We need a lug that holds one end of a 20 mm pivot pin off a flat steel plate in a pallet truck's lift. Lugs work in pairs, 22 mm apart, with a 20 mm wide eye between them. The datum is the pin's centre: the plate's face lies 43 mm from it.

One pair holds the foot of the lift cylinder. At the relief valve's setting it presses with 20 kN, so 10 kN a lug, parallel to the plate. Two more pairs hold guide links, which push towards the plate with 2.4 kN a lug. One shape should serve all three. The pin doesn't turn in the lug, and its length will be set to suit. Both holes of a pair must line up once the frame is finished. Dry indoor use; 1,800 a year.

The cylinder's pair decides the size, because its force acts across the lug: 10 kN at 43 mm is 430 N·m at the plate. I cut the lug from 12 mm S355 and let it widen from a 44 mm eye to a 70 mm foot. There 12 × 70² / 6 = 9,800 mm³ gives 44 MPa, so the weld is lightly loaded too. The pin bears on 20 × 12 mm at 42 MPa, which needs no bush, as the pin stands still.

The outline is symmetrical, so a lug fits either side of a pair and either way up. Laser cutting gives the whole outline in one step, with the hole at 19 mm and not at the 20 mm drawn. It is opened out and reamed to 20 mm in line with its partner after welding, since welding would pull two finished holes apart. A 0.5 mm chamfer at each mouth leads the pin in.

The part in CadQuery (millimetres):

```python
"""Short lug."""

import math
import cadquery as cq

PIN = 20
LUG = 12
PIVOT_Y = -43


def polar(r, angle):
    return r * math.cos(math.radians(angle)), r * math.sin(math.radians(angle))


reach = -PIVOT_Y
base = 70
eye = 22

# Direction from each centre to where the straight flank touches its arc
lean = math.degrees(math.acos((base / 2 - eye) / reach))
eye_u, eye_v = polar(eye, lean)
foot_u, foot_v = polar(base / 2, lean)
mid_u, mid_v = polar(base / 2, (lean + 90) / 2)

result = (
    cq.Workplane("YZ")
    .moveTo(-reach, -base / 2)
    .threePointArc((mid_u - reach, -mid_v), (foot_u - reach, -foot_v))
    .lineTo(eye_u, -eye_v)
    .threePointArc((eye, 0), (eye_u, eye_v))
    .lineTo(foot_u - reach, foot_v)
    .threePointArc((mid_u - reach, mid_v), (-reach, base / 2))
    .close()
    .extrude(LUG / 2, both=True)
    .faces(">X")
    .workplane(origin=(0, 0, 0))
    .hole(PIN)
    # Chamfers both mouths of the bore
    .edges("%CIRCLE")
    .edges(cq.selectors.RadiusNthSelector(0))
    .chamfer(0.5)
)
```
